Small air cylinders are clamped to machine brackets by their threaded noses, and this nut does the clamping.

- Thread: M22 x 1.5. Measured from the outer face of the 4 mm bracket plate, the nose continues for 10 mm; its last 1.2 mm is chamfered.
- The plate's hole is 22 mm, and its face may be painted.
- Cylinders stand side by side, so nothing may exceed 38 mm in diameter about the axis.
- The nut may have to carry end blows of about 1.5 kN.
- It is tightened with an ordinary open spanner and wiped with damp cloths.
- 20,000 are needed a year at low cost.

An ISO M22 nut is 34 mm across flats and can reach 39.3 mm over sharp corners, which is too wide. This one is 29 mm across flats, with its corners trimmed to 33 mm. That still leaves 3.5 mm of metal outside the thread at the flats.

At 20,000 a year a special nut pays for cold-heading dies, and little metal is wasted. The steel is C10C. The former makes the hexagon, the collar and hollows from both sides. The web is then pierced, and the nut is tapped and nickel plated against damp.

It is 7 mm thick, so it ends within the nose's full thread. A round 28 mm collar faces the bracket, with its edge rounded 0.8 mm so that no corner scrapes the paint. It bears on about 146 mm², so 1.5 kN gives 10 MPa.

The part in build123d (millimetres):

```python
"""Mounting nut. M22 x 1.5 nut. Origin on the round collar, which bears on the bracket."""

from math import radians, tan
from build123d import *

LEAD_IN = 0.3
NOSE_D = 22
MOUNT_AF, MOUNT_CORNERS, MOUNT_T, MOUNT_BEVEL = 29, 33, 7, 20
COLLAR_D, COLLAR_L, COLLAR_R = 28, 2, 0.8
UP = (Align.CENTER, Align.CENTER, Align.MIN)


def rims(part, *places):
    """The round edges about the axis at each (diameter, z)."""
    return [edge for edge in part.edges().filter_by(GeomType.CIRCLE) for d, z in places
            if abs(2 * edge.radius - d) < 1e-3 and (edge.arc_center - Vector(0, 0, z)).length < 1e-3]


def half_section(*points):
    """A closed outline of (radius, z), to be revolved."""
    with BuildSketch(Plane.XZ, mode=Mode.PRIVATE) as section:
        with BuildLine():
            Polyline(*points, close=True)
        make_face()
    return section.sketch


def bevelled_ring(af, corners, bevel, z0, z1):
    """Section that takes the corners off a hexagon on both faces."""
    land, reach = af / 2 - LEAD_IN, corners / 2
    drop = (reach - land) * tan(radians(bevel))
    return [(0, z0), (land, z0), (reach, z0 + drop), (reach, z1 - drop), (land, z1), (0, z1)]


with BuildPart() as nut:
    with BuildSketch(Plane.XY.offset(COLLAR_L)):
        RegularPolygon(MOUNT_AF / 2, 6, major_radius=False)
    extrude(amount=MOUNT_T - COLLAR_L)
    revolve(half_section(*bevelled_ring(MOUNT_AF, MOUNT_CORNERS, MOUNT_BEVEL, COLLAR_L, MOUNT_T)), Axis.Z, mode=Mode.INTERSECT)
    Cylinder(COLLAR_D / 2, COLLAR_L, align=UP)
    Hole(NOSE_D / 2)
    fillet(rims(nut, (COLLAR_D, 0)), COLLAR_R)
    chamfer(rims(nut, (NOSE_D, 0), (NOSE_D, MOUNT_T)), LEAD_IN)

result = nut.part
```
